- Job: let a truck battery slide in sideways only one way round, and hold it when the truck brakes.
- The battery weighs 330 kg. Its front face has a level groove, 16 mm high and 12 mm deep, over its full length.
- Datum: the battery's front face. A bulkhead stands 93 mm ahead of it, another 5 mm behind the battery's back, and the truck's side plates have their inner faces 605 mm each side of centre.
- Braking the empty truck at 2.6 m/s² gives 0.86 kN, shared by two guides at different heights.
- The battery may enter slightly out of line.
- A sensor lead in a 20 mm grommet passes down through the upper guide, 61 mm ahead of the datum and 540 mm off centre.
- 400 a year, indoors.

The load is small and the groove is long, so a flat strip on edge to the battery is enough: 10 mm S235, laser cut and welded to the bulkhead.

In the 16 mm groove it has 3 mm above and below. It reaches 10 mm into the groove and stops 2 mm short of its bottom, so the battery slides freely and moves at most 2 mm forward under braking, or 7 mm if it stood back against the bulkhead behind it. A battery turned round shows a plain face there, which meets the strip by 10 mm. It can be pushed back 5 mm to the bulkhead behind it, and then 5 mm still stop it. A strip that reached only 7 mm in would leave 2 mm, which the welded frame's tolerance can use up.

The strip spans the full 1,210 mm between the side plates. Over the last 50 mm at each end its edge slopes back by 23 mm, which leads in a battery that is out of line.

The 20 mm hole for the lead is cut in both guides, though only the upper one uses it. That keeps them one part.

The model, in FreeCAD:

```python
"""Battery guide. Runs in a groove of the battery's front, so that it enters only one way round and can't slide forward when the truck brakes.
x points forward from the truck's origin, and the battery's front face is at x = 657; y = 0 is the truck's centre and z = 0 the guide's underside."""

import FreeCAD as App
import Part
from FreeCAD import Vector

SIDE_Y = 605
BODY_FRONT = 775
FRONT_T = 25
FRONT_X = BODY_FRONT - FRONT_T
HATCH_X1 = 662
GUIDE_T = 10
GUIDE_X = 647  # 10 into the groove, to stop a battery turned round even when it is pushed back
TRAY_LEAD_Y = 540
MARKER_AT = (718, 1088)
END_LEAD_D = 20


def symmetric(half):
    """An outline from its half on +y."""
    return [(x, -y) for x, y in half] + half[::-1]


points = [Vector(x, y, 0) for x, y in symmetric([(GUIDE_X, SIDE_Y - 50), (HATCH_X1 + 8, SIDE_Y), (FRONT_X, SIDE_Y)])]
guide = Part.Face(Part.makePolygon(points + points[:1])).extrude(Vector(0, 0, GUIDE_T))
guide = guide.cut(Part.makeCylinder(END_LEAD_D / 2, GUIDE_T + 2, Vector(MARKER_AT[0], TRAY_LEAD_Y, -1)))  # for the sensor lead's grommet

result = guide
Part.show(result)
```
